This is the flexible seal of a hand-operated purge valve, and it must spring open by itself. Zero is the body's face under its rim.

The body's chamber is 19.6 mm wide, and a collar of 21.1 mm bore centres the piece. A bonnet clamps the rim from above and backs the piece with a 7° cone. In the middle, a plastic seat ring, 6.4 to 8.6 mm in diameter, stands 0.185 mm above zero. A button with a 60 mm crown radius pushes down 0.55 mm to shut, and up to 0.08 mm more once the seat has settled.

Gas at 20.7 bar, possibly oxygen, pushes from below; vacuum occurs during purging. We need 1,200 a year, in a material that stockists hold.

A shallow dome acts as both seal and return spring. It is 0.6 mm high, more than the 0.55 mm stroke, so normal closing doesn't turn it inside out. With the extra 0.08 mm its centre goes 0.03 mm below the rim, and its return from there has to be tested.

The foil is 301 spring steel, 0.14 mm thick. Going from the dome's 80 mm radius to the button's 60 mm bends it both ways at once, which takes about 193,000 / (1 − 0.3) × 0.07 × (1/80 + 1/60) = 560 MPa, before stretching. Thicker foil would raise that in proportion.

The disc is 21 mm across, 0.1 mm under the collar's bore. Its flat rim is 0.7 mm wide for the clamp. Blanking and pressing suit so shallow a form.

The model, in build123d:

```python
"""Valve diaphragm."""

from build123d import *

VALVE_CHAMBER = 19.6
DOME_DISC = 21
DOME = 0.6
DOME_THICK = 0.14


def dome_line():
    with BuildLine() as line:
        TangentArc((0, DOME), (VALVE_CHAMBER / 2, 0), tangent=(1, 0))
        Line((VALVE_CHAMBER / 2, 0), (DOME_DISC / 2, 0))
    return line.wire()


line = dome_line()
thick = DOME_THICK

with BuildPart() as pressing:
    with BuildSketch(Plane.XZ):
        with BuildLine():
            add([line, line.moved(Pos(0, thick))])
            for end in (line @ 0, line @ 1):
                Line(end, end + (0, thick))
        make_face()
    revolve()

result = pressing.part
```
